Each wing of a small drone slides onto tubes that carry all bending. Something must keep it from sliding off again, and come away quickly for transport.

- Datum: the joint line between body and wing. On each side, 16 mm from it, a block offers an M3 thread, facing up. Both seats are level.
- Glue and ribs scatter the distance between the threads by up to 0.7 mm either way.
- Room: a recess 13.2 mm wide and 48.2 mm long, centred on the joint, with 3 mm corners. The wing's skin is about 5 mm above the inboard seat, but only 4 mm above the outboard one; button heads, 1.65 mm high and 5.7 mm across, must stay below it.
- Load: a 0.4 kg wing at 4 g along the tubes, 16 N.
- Outdoors, handled often.
- Two per aircraft, 600 a year.

A flat strap across the joint does this with two screws, both reached from above. It fills the recess at 13 x 48 mm with 3 mm corners, so it drops in already lined up with its threads.

One hole is round, 3.4 mm. The other is a slot 1.6 mm longer than it is wide, which takes ±0.8 mm of scatter between the threads. The screw heads still bear on both sides of it.

The load hardly matters: 16 N over (13 - 3.4) x 2 = 19 mm² is under 1 MPa. Thickness comes from handling and headroom. With 2 mm of plate and a 1.65 mm head the stack is 3.65 mm high and stays under the skin, at the outboard screw by only 4 - 3.65 = 0.35 mm. A plate of 2.5 mm would already lift that head out of it.

Laser-cut 5052 sheet needs no tool. Tumbling takes off the burrs that fingers would find, and black anodising protects it outdoors.

The part in build123d (millimetres):

```python
"""Wing link."""

from build123d import *

LOCK_PITCH = 32
LOCK_WIDTH = 13
LOCK_LENGTH = 48
LINK_T = 2
LINK_SLOT = 1.6

with BuildPart() as link:
    with BuildSketch():
        RectangleRounded(LOCK_WIDTH, LOCK_LENGTH, 3)
        with Locations((0, -LOCK_PITCH / 2)):
            Circle(3.4 / 2, mode=Mode.SUBTRACT)
        with Locations((0, LOCK_PITCH / 2)):
            SlotCenterToCenter(LINK_SLOT, 3.4, rotation=90, mode=Mode.SUBTRACT)  # takes up the scatter of ribs and glue
    extrude(amount=LINK_T)

result = link.part
```
